- Joins two folding blades to a drone's motor. 240 a year.
- Datum: the motor's flat top, 22 mm across, on the rotor axis. A 7.95 mm spigot stands 3 mm high, with M3 threads 7.5 mm either side on the y line.
- Blade pivots on the x line, 20 mm from the axis: shoulder screws 5 mm across and 12 mm long, then 4 mm of M4 thread.
- Under each pivot's head, from the top: a 2 mm bar joining both pivots, a spring 1.8 mm high, a blade root 17 mm across and 7 mm thick, and a 0.5 mm washer 14 mm across.
- Two M3 screws hold the bar and this part on the motor.
- At 5,200 rpm each blade pulls outward with 900 N. Lift is 48 N and torque 1.16 N m.
- Blades fold at least 95° either way, then stop against this part.
- Rain.

The 900 N blade pull on a small part calls for 7075-T6, milled from solid and anodised.

A 5 mm thick arm, 14 mm wide, carries both pivots and widens to 22 mm over the motor's seat, with 5 mm fillets between. An 8 mm bore centres it on the spigot.

A boss rises between the blade roots to 14.3 mm: 5 for the arm, 0.5 for the washer, 7 for the root and 1.8 for the spring. The bar rests on it, so the M3 screws clamp metal to metal and the spring keeps its height. The boss is 14 mm wide along x, and its sides stop the folding blades.

Of the 12 mm shoulder, 0.7 mm is left over and sits in a 5 mm counterbore, so the pivot tightens on its shoulder without pinching the blade. By leverage this end takes about 530 N of the pull: 530 / (5 x 0.7) = 150 MPa on the seat, even if the thread takes none.

The model, in FreeCAD:

```python
"""Hub."""

import FreeCAD as App
import Part
from FreeCAD import Vector

M3_CLEAR = 3.2
M4 = 4
BELL_HUB_D = 22
SPIGOT_D = 8
HUB_Z, HUB_T, HUB_W, PIVOT, HUB_SCREW, TOP_BAR_T = 25, 5, 14, 20, 7.5, 2
ROOT_T = 7
WASHER_T = 0.5
PIVOT_D = 5
PIVOT_L = 12
SPRING_H = 1.8
PIVOT_SEAT = PIVOT_L - TOP_BAR_T - SPRING_H - ROOT_T - WASHER_T  # the pivot screw is tightened on its shoulder
BLADE_Z = HUB_Z + HUB_T + WASHER_T + ROOT_T / 2
TOP_BAR_Z = BLADE_Z + ROOT_T / 2 + SPRING_H


def rod(d, start, way, length):
    return Part.makeCylinder(d / 2, length, Vector(*start), Vector(*way))


def slot(centres, width):
    """A slot along x, with its arc centres the given distance apart."""
    x, r = centres / 2, width / 2
    return Part.Face(Part.Wire([
        Part.makeLine(Vector(-x, -r, 0), Vector(x, -r, 0)),
        Part.Arc(Vector(x, -r, 0), Vector(x + r, 0, 0), Vector(x, r, 0)).toShape(),
        Part.makeLine(Vector(x, r, 0), Vector(-x, r, 0)),
        Part.Arc(Vector(-x, r, 0), Vector(-x - r, 0, 0), Vector(-x, -r, 0)).toShape(),
    ]))


def hub_plate():
    plate = slot(2 * PIVOT, HUB_W).extrude(Vector(0, 0, HUB_T))
    plate = plate.fuse(Part.makeCylinder(BELL_HUB_D / 2, HUB_T)).removeSplitter()
    corners = [e for e in plate.Edges
               if e.BoundBox.ZLength > HUB_T / 2
               and 1 < abs(e.CenterOfMass.x) < BELL_HUB_D / 2 - 1]
    return plate.makeFillet(5, corners)


def hub_boss():
    """The boss between the roots, which stops a folding blade on either side."""
    boss = slot(BELL_HUB_D - 0.4 - HUB_W, HUB_W).extrude(Vector(0, 0, TOP_BAR_Z - HUB_Z))
    return boss.rotated(Vector(0, 0, 0), Vector(0, 0, 1), 90)


hub = hub_plate().fuse(hub_boss()).removeSplitter()
bores = [rod(SPIGOT_D, (0, 0, 0), (0, 0, 1), TOP_BAR_Z)]
for s in (1, -1):
    bores.append(rod(M3_CLEAR, (0, s * HUB_SCREW, 0), (0, 0, 1), TOP_BAR_Z))
    bores.append(rod(M4, (s * PIVOT, 0, 0), (0, 0, 1), HUB_T))
    bores.append(rod(PIVOT_D, (s * PIVOT, 0, HUB_T), (0, 0, -1), PIVOT_SEAT))
for b in bores:
    hub = hub.cut(b)

result = hub.removeSplitter()
Part.show(result)
```
